The job here is to lift the free end of a small lever with a steady 10.6 N. The lever presses a drive pad, and as the pad wears by 10 µm the spring's end relaxes by 28 µm; the force may then drop by 6 % at most.

Measure from the axis of the screw that holds the spring, an M1.6 with a 2.8 mm head, at the height of the seat. The seat is 2.9 mm long and 3.4 mm wide, centred on the screw. A set screw, M1.6, pushes up from below at x 10.2; its tip ends at z −0.28 once the force is set. Walls stand at x 12.0 and y −1.9, and beyond y 1.7 moving parts pass as low as z 0.5. The deck below lies at z −1.1, and a sliding rail passes above at z 1.55. The air is clean and dry. We build 150 a year.

A 6 % drop over 28 µm means the spring must be bent by at least 0.028 / 0.06 = 0.47 mm; this one bends by a little over 0.5 mm. A flat leaf does that in the height available.

It is 0.46 mm thick and 3.4 mm wide at the seat. At the seat's edge the stress is 10.6 × 8.75 / (3.4 × 0.46² / 6) = 770 MPa, which calls for hard 301 spring strip. From there it narrows to 1 mm at the tip, so that the stress stays more even and more of the length bends.

The blank is laser-cut, bent once over a 2 mm radius just beyond the screw head, and tumbled to take the burr off its edges. Under load it still slopes down by 2°, which brings it to the set screw's tip. Made to that shape, it would only touch the screw and lift nothing. So the blank is bent 5° further, to 7° when free, and the program draws it free. Until the screw lifts it, the tip hangs down to z −1.08, only 0.02 mm above the deck. Half a degree more in the bend lowers it by 0.08 mm, so it may rest on the deck at first; that does no harm, as the screw takes it off again. The screw then lifts its end by 8.0 × (tan 7° − tan 2°) = 0.70 mm, which covers the leaf's own bend and leaves some for the give of the lever and the seat. It runs 0.9 mm past that screw, so the contact can't slip off the end.

The part in CadQuery (millimetres):

```python
"""Friction spring, drawn free, as it is made; under load it sits 5 degrees flatter."""

import math

import cadquery as cq

M16 = (1.6, 0.35, 1.7)
deck_screw_x = 12.1
drive_width = 8.8
drive_slot = 1.35
drive_tail = (2.9, 0.3)  # length of the friction spring's seat, and its step below the top
pad_x = -2.2
pad_block = (2.6, 2.4)
spring = (3.4, 1, 0.46)  # width at the root and at the tip, and thickness
spring_bend = (2.2, 2, 2)  # start from the screw, radius, and angle as it sits
spring_free = 5  # degrees that it is bent further than it sits
spring_tip = 0.9  # past the friction screw
block_x = (pad_x - pad_block[0] / 2, pad_x + pad_block[0] / 2)
tail_x = block_x[1] + drive_slot
spring_at = (tail_x + drive_tail[0] / 2, (spring[0] - drive_width) / 2)
spring_arm = deck_screw_x - spring_at[0]


def spring_blank():
    """The friction spring in the flat, with its screw hole at the origin; it tapers for an even stress."""
    half = [(-drive_tail[0] / 2, spring[0] / 2), (drive_tail[0] / 2, spring[0] / 2), (spring_arm + spring_tip, spring[1] / 2)]
    return (
        cq.Workplane("XY")
        .polyline([(x, -y) for x, y in half] + half[::-1])
        .close()
        .extrude(spring[0], both=True)
        .edges("|Z")
        .edges(">X")
        .fillet(0.3)
        .faces(">Z")
        .workplane(origin=(0, 0, 0))
        .hole(M16[2])
    )


start, radius, angle = spring_bend
angle += spring_free


def on_bend(r, degrees):
    """A point of the bend, at radius r and so many degrees past its start."""
    a = math.radians(degrees)
    return (start + r * math.sin(a), r * math.cos(a) - radius)


outer = radius + spring[2]
strip = (
    cq.Workplane("XZ")
    .moveTo(-drive_tail[0] / 2, 0)
    .lineTo(start, 0)
    .threePointArc(on_bend(radius, angle / 2), on_bend(radius, angle))
    .polarLine(spring_arm, -angle)
    .polarLine(spring[2], 90 - angle)
    .lineTo(*on_bend(outer, angle))
    .threePointArc(on_bend(outer, angle / 2), (start, spring[2]))
    .lineTo(-drive_tail[0] / 2, spring[2])
    .close()
    .extrude(spring[0], both=True)
)

result = strip.intersect(spring_blank())
```
